Each of four ropes that carry a flying camera dolly pulls on a knuckle, which swivels ±40° on the pin wanted here. 48 a year.

From the underside of the hub's floor, z = 0: the floor is 7.85 mm thick, the knuckle's gap runs to z = 28.15, and a cap plate ends at z = 34.15. Floor and cap have 8 mm holes. The knuckle turns on two PTFE-lined bushes, bore 8, each 6.5 mm long behind a 1 mm flange, one at each end of the gap.

The rope pulls with up to 1.2 kN at a hinge 20 mm out from the pin, level with the gap's middle, at anything from 5° below level to 45° up. The pin goes in from above, must not work out, and has to come out again with hand tools. Rain reaches it.

At 45° the rope lifts with 849 N at 20 mm. Over the 27 mm between the middles of floor and cap that makes about 630 N at the floor, and the horizontal pull adds some 420 N. The nearer bush is 8.3 mm away, so the pin bends by 8.7 N m. On 7.96 mm that is about 176 MPa.

Soft stainless would leave little margin, so I turn it from 420 bar that is bought tempered. It needs no hardening afterwards, resists rain once passivated, and gives the bushes a harder surface to run on.

A 12 mm head, 2 mm thick, rests on the cap. Below the floor a 6 mm groove, 0.8 mm wide, takes a standard E-clip, which a screwdriver removes. Order it in stainless steel, as plain spring steel would rust here. The groove starts 34.55 mm under the head, so with the clip's own slack about 0.5 mm of end play is left. It lies outside the bent length and weakens nothing.

CAD program (FreeCAD, mm):

```python
"""Swivel pin. z = 0 is the underside of its head, which rests on top of the cap, and z runs down the pin."""

import FreeCAD as App
import Part
from FreeCAD import Vector

HUB_FLOOR = 18
HUB_CAP = 6
HINGE_Z = 36
HINGE_PIN = 8
BUSH_FLANGE = (15, 1)
BUSH_PLAY = 0.15
KNUCKLE_HEIGHT = 18
POST_END = HINGE_Z + KNUCKLE_HEIGHT / 2 + BUSH_FLANGE[1] + BUSH_PLAY


def stepped(start, outside):
    """A turned piece: (diameter, end) from z = start upward."""
    steps = []
    for d, end in outside:
        steps.append(Part.makeCylinder(d / 2, end - start, Vector(0, 0, start)))
        start = end
    return steps[0].multiFuse(steps[1:]).removeSplitter()


stack = POST_END + HUB_CAP - HUB_FLOOR

grip = stack + 0.4
pin = stepped(-2, [(12, 0), (HINGE_PIN - 0.04, grip), (6, grip + 0.8), (HINGE_PIN - 0.04, grip + 2.8)])

# both rims of the head and the tip of the pin
rims = [e for e in pin.Edges if isinstance(e.Curve, Part.Circle)
        and (abs(e.Curve.Radius - 6) < 1e-4 or abs(e.Curve.Center.z - (grip + 2.8)) < 1e-4)]
pin = pin.makeChamfer(0.45, rims)

result = pin
Part.show(result)
```
